- Eight of these hold the swivel reducer under a welding robot's iron turret.
- Reducer flange: 20 mm thick, with 11 mm holes on a 204 mm circle. The flange is 222 mm across, and a 182 mm nose hangs 28 mm below it, inside the circle.
- Turret: M10 threads, 18 mm deep, in ductile iron.
- Beyond the flange there are 38 mm of room for heads once the turret is on its base. The screws are driven before that. A tool reaches them only straight along the screw.
- Load on the joint: 1,225 N m of twist, carried by friction, and 1,960 N m of tilt, both reversing.
- Surroundings: workshop air, some grease.
- 2,400 a year.

Per screw, the twist is 1,225 / (8 × 0.102) = 1.5 kN of sideways force. At a friction of 0.12 that needs 12.5 kN of clamping. The tilt adds 4 × 1,960 / (8 × 0.204) = 4.8 kN of pull on the worst screw. An M10 of grade 12.9 clamps with more than 45 kN, so the joint neither slips nor opens.

From the screw's centre to the nose there are 11 mm, and 9 mm to the flange's rim. A hexagon head would leave no room for a socket spanner there. A cylindrical head 16 mm across and 10 mm high, with an 8 mm hexagon socket, fits and is driven from straight below.

The length is 35 mm: 20 through the flange and 15 in the iron, one and a half diameters. The tip stays 3 mm short of the thread's end. This is the standard ISO 4762 shape, headed cold from wire with a rolled thread. Zinc flake protects it without the hydrogen that plating can bring into steel this hard.

CAD program (OpenSCAD, mm):

```openscad
// J1 case screw.

$fn = 96;

d = 10;
length = 35;
head = 16;  // ISO 4762
key = 8;
eps = 0.01;

// A solid of revolution about z; corners are [diameter, height].
module turned(profile) {
    rotate_extrude()
        polygon([for (p = profile) [p[0] / 2, p[1]]]);
}

module hexagon(across, start, end) {
    translate([0, 0, start])
        rotate(30)
            cylinder(d = across / cos(30), h = end - start, $fn = 6);
}

module make_screw(d, length, head, key) {
    shank = [[0, -length], [0.8 * d, -length], [d, 0.1 * d - length], [d, 0]];
    difference() {
        turned(concat(shank, [[head, 0], [head, 0.9 * d], [head - 0.2 * d, d], [0, d]]));
        hexagon(key, 0.45 * d, d + eps);
    }
}

make_screw(d, length, head, key);
```
